Studios use a hollow, upholstered box as a seat on an exercise machine. This is one of its two long walls.

1. The shell is 695 mm long, 402 mm wide and 202 mm high outside.
2. Top, bottom and end panels, each 12 mm thick, join this wall and must be located by it while the glue sets.
3. A seated user may put the whole 1,335 N along this wall's upper edge.
4. A carrying handle is fixed outside at mid-height by two 4.8 mm screws, 180 mm apart, which enter the wall by 11.8 mm. Their tips must not come through.
5. Vinyl is stretched round the outer corners.

The box is carried by one person, so weight counts. Yearly need: 800.

Weight points to 12 mm plywood: the wall weighs little over 1 kg. It is routed to 695 x 202 mm.

Rebates make the joints. Along all four edges of the inner face a step, 12 mm wide and 4 mm deep, takes the neighbouring panel's thickness. The panels locate themselves, and the 8 mm lip that is left covers their edges. The top panel rests on a 4 mm ledge as well as on glue. If the whole 1,335 N came on it, the pressure would be about 0.5 MPa over some 670 mm.

The two outer upright edges are rounded to 5 mm, so they do not cut the vinyl. Pilot holes of 3.4 mm at mid-height, 180 mm apart, place the handle. The 11.8 mm of screw leaves only 0.2 mm of a full 12 mm wall, and plywood sold as 12 mm may measure 11.5 mm: there the tips come through by 0.3 mm. The handle must therefore be fixed with 4.8 x 13 mm screws instead of 4.8 x 16 mm. They enter by 8.8 mm.

The model, in FreeCAD:

```python
"""Box side."""

import FreeCAD as App
import Part
from FreeCAD import Vector

SIDES = 1, -1
PILOT = {3.5: 2.5, 4: 2.8, 4.8: 3.4, 5: 3.5, 5.5: 3.9, 6: 4.2}  # pilot hole in hardwood by screw size
CLOTH = 1
BOX = (699, 406, 235)
BOX_CORNER = 7
BOX_PLY, BOX_REBATE, BOX_FOAM, BASE_FOAM = 12, 4, 25, 6
SHELL, SHELL_Z = (BOX[0] - 4 * CLOTH, BOX[1] - 4 * CLOTH, BOX[2] - 2 * CLOTH - BOX_FOAM - BASE_FOAM), CLOTH + BASE_FOAM
HANDLE_Z = 108
HANDLE_SCREWS = 180


def box_wall(length, screws_z=HANDLE_Z - SHELL_Z - SHELL[2] / 2):
    """A panel lying on its outer face, rebated for the top and the bottom."""
    panel = Part.makeBox(length, SHELL[2], BOX_PLY, Vector(-length / 2, -SHELL[2] / 2, 0))
    rebates = [
        Part.makeBox(
            length, 2 * BOX_PLY, 2 * BOX_REBATE,
            Vector(-length / 2, s * SHELL[2] / 2 - BOX_PLY, BOX_PLY - BOX_REBATE),
        )
        for s in SIDES
    ]
    holes = [
        Part.makeCylinder(PILOT[4.8] / 2, BOX_PLY, Vector(s * HANDLE_SCREWS / 2, screws_z, 0))
        for s in SIDES
    ]
    return panel.cut(rebates + holes)


end_rebates = [
    Part.makeBox(
        2 * BOX_PLY, SHELL[2], 2 * BOX_REBATE,
        Vector(s * SHELL[0] / 2 - BOX_PLY, -SHELL[2] / 2, BOX_PLY - BOX_REBATE),
    )
    for s in SIDES
]
side = box_wall(SHELL[0]).cut(end_rebates).removeSplitter()
end_edges = [
    e for e in side.Edges
    if abs(e.CenterOfMass.z) < 1e-4 and abs(abs(e.CenterOfMass.x) - SHELL[0] / 2) < 1e-4
]
side = side.makeFillet(BOX_CORNER - 2 * CLOTH, end_edges)

result = side
Part.show(result)
```
